Between an LED board and the aluminium plate above it, heat must cross and rain must not. Measure from the plate's centre, x right, y rearward.

- Heat to pass: 10 W, spread over the board.
- The board is 51 × 60 mm. On its right it has a tab, 19.6 mm long about y −2.5, that reaches x 33.2.
- Board and plate are held 0.5 mm apart by metal washers, 6 mm across, at (±21.5, ±26).
- Two sockets pass up through openings in the plate: 6.4 × 16 mm at (28.2, −2.5) and 6.4 × 7.4 mm at (−20.5, 14). Outside air stands in the larger one; the smaller, for a blower, is filled round its socket with neutral-cure silicone.
- Two studs, set flush in 2 mm holes in the plate at (±14.5, −28.5), must be sealed too.
- The joint sees up to 75 °C. Yearly need: 400.

One sheet can do both jobs if it sticks over its whole face. I take thermally conductive silicone with adhesive on both sides, 0.5 mm thick to match the washers. They carry the screws' clamp, so the pad is never crushed.

The outline is the board's, tab included, and runs on 1.5 mm in front. Each corner loses a 7.5 mm square, which clears the washer by 0.5 mm. About 2,800 mm² remains against the board. At 2 W/m K, 10 W costs 10 × 0.0005 / (2 × 0.0028) = 0.9 K, so an ordinary grade is enough.

The windows copy the plate's openings. Round the larger one, the tab leaves a land 1.8 mm wide, which keeps air and water from the board's lit side. The pad runs unbroken over both stud holes. If it ended with the board, at y −30, only 0.5 mm of it would lie ahead of them. Laid by hand, it can sit 0.5 mm too far back before it meets a washer, and then nothing would seal there. So its front edge between the notches is at y −31.5; the plate is free as far as y −32.5. That puts 2 mm ahead of the holes, and 1.5 mm at worst. The board doesn't press on the strip ahead of it, so that strip is rubbed down onto the plate before the board goes on. It is laser cut from sheet, so no die is needed.

The part in CadQuery (millimetres):

```python
"""Thermal pad. Sticks to the spreader over its whole face, and to the board over all but the strip ahead of it, and so seals the sockets' windows and the studs' holes; in its notched corners the screws clamp through washers."""

import cadquery as cq

CORNERS = [(-1, 1), (1, 1), (1, -1), (-1, -1)]
BOX_FRONT = -27
BOX_L = 71
BOX_Y = BOX_FRONT + BOX_L / 2
DUCT_Y = 6
WASHER_T = 0.5
BOARD_R = 3
LED_W = 51
LED_L = 60
PAD_T = WASHER_T
STUD_LAP = 1.5  # how far the pad runs on ahead of the board, to seal the studs' holes
SLOT_X, SLOT_Y, SLOT_W, SLOT_L, SLOT_LAND = 28.2, DUCT_Y - BOX_Y, 6.4, 16, 1.8  # the window for the light's socket, and the land that seals it
BLOWER_SLOT_X, BLOWER_SLOT_Y, BLOWER_SLOT_L = -20.5, 14, 7.4  # the window for the blower's socket


def led_outline(y):
    """The LED board's plan, with a tab at y that closes the window for its socket."""
    tab = (
        cq.Workplane("XY")
        .center(SLOT_X, y)
        .rect(SLOT_W + 2 * SLOT_LAND, SLOT_L + 2 * SLOT_LAND)
        .extrude(PAD_T)
    )
    return (
        cq.Workplane("XY")
        .rect(LED_W, LED_L)
        .extrude(PAD_T)
        .union(tab)
        .edges("|Z")
        .fillet(BOARD_R / 2)
    )


def socket_windows():
    """Where the two sockets on the LED board's back stand through pad and spreader. The blower's is filled round its socket with neutral-cure silicone."""
    return (
        cq.Workplane("XY")
        .pushPoints([(SLOT_X, SLOT_Y)])
        .rect(SLOT_W, SLOT_L)
        .pushPoints([(BLOWER_SLOT_X, BLOWER_SLOT_Y)])
        .rect(SLOT_W, BLOWER_SLOT_L)
        .extrude(PAD_T)
        .edges("|Z")
        .fillet(0.5)
    )


strip = (
    cq.Workplane("XY")
    .center(0, -LED_L / 2)
    .rect(LED_W - 2 * BOARD_R, 2 * STUD_LAP)  # the notches trim its ends
    .extrude(PAD_T)
)
notches = (
    cq.Workplane("XY")
    .pushPoints([(x * LED_W / 2, y * LED_L / 2) for x, y in CORNERS])
    .rect(15, 15)
    .extrude(PAD_T)
    .edges("|Z")
    .fillet(BOARD_R)
)

result = led_outline(SLOT_Y).union(strip).cut(notches).cut(socket_windows())
```
